Our satellite antennas pick up reflections from the ground below them. Each needs a conducting plate underneath, wider than the antenna all round. The rover has two antennas and one rover is built a year, so make two.

Datum: the antenna's centre. Its body is 60 × 66 mm, and its two mounting ears make it 82 mm long overall. Screws of 4.2 mm go through the ears at 35 mm either side of the centre, then through your plate into a plastic seat, 84 × 30 mm, which carries it from below.

The antennas stand at the rover's outermost points. To keep the vehicle within its width, go no further than 50 mm from the centre toward the vehicle's side. The ears point fore and aft. Beyond the antenna's 120 g there is only wind and jolting. The plate stands in the open, in sun and dust.

It must conduct, stay flat and reach past an antenna 82 mm long. A square of 86 mm does that with 2 mm to spare at the ears and 10 mm at the sides, and toward the vehicle's side it ends 43 mm from the centre, inside the 50 mm allowed. The corners lie 59 mm from the centre, but stand out no further to the side.

I cut it from 2 mm 5052 sheet, which needs no bend to stay flat over a seat 30 mm wide. It weighs 86 × 86 × 2 mm × 2.68 g/cm³ = 40 g, little to hang on the tip of a long bar. A laser cuts outline and holes together, with no tool to pay for. Anodising protects it outdoors.

The two 4.5 mm holes let the screws pass freely, so they clamp antenna and plate together onto the seat. The corners are rounded to 4 mm, because they stand where people walk past. The laser leaves the edges sharp enough to scratch a hand or an arm, so they are broken by 0.3 mm all round, above and below, before the plate is anodised.

The model, in CadQuery:

```python
"""Ground plane."""

import cadquery as cq

BOTH = (-1, 1)
CLEARANCE = {2.5: 2.9, 3: 3.4, 4: 4.5, 5: 5.5, 6: 6.6, 8: 9}
EDGE_BREAK = 0.3  # all round the outline, above and below
BOX_T = 2
GROUND_PLANE = 86

GNSS_SCREWS_AT = [(s * 35, 0) for s in BOTH]

plane = (
    cq.Workplane("XY")
    .box(GROUND_PLANE, GROUND_PLANE, BOX_T, centered=(True, True, False))
    .edges("|Z")
    .fillet(4)
    .faces("|Z")
    .edges()
    .chamfer(EDGE_BREAK)
    .faces(">Z")
    .workplane(origin=(0, 0, BOX_T))
    .pushPoints(GNSS_SCREWS_AT)
    .hole(CLEARANCE[4])
)

result = plane
```
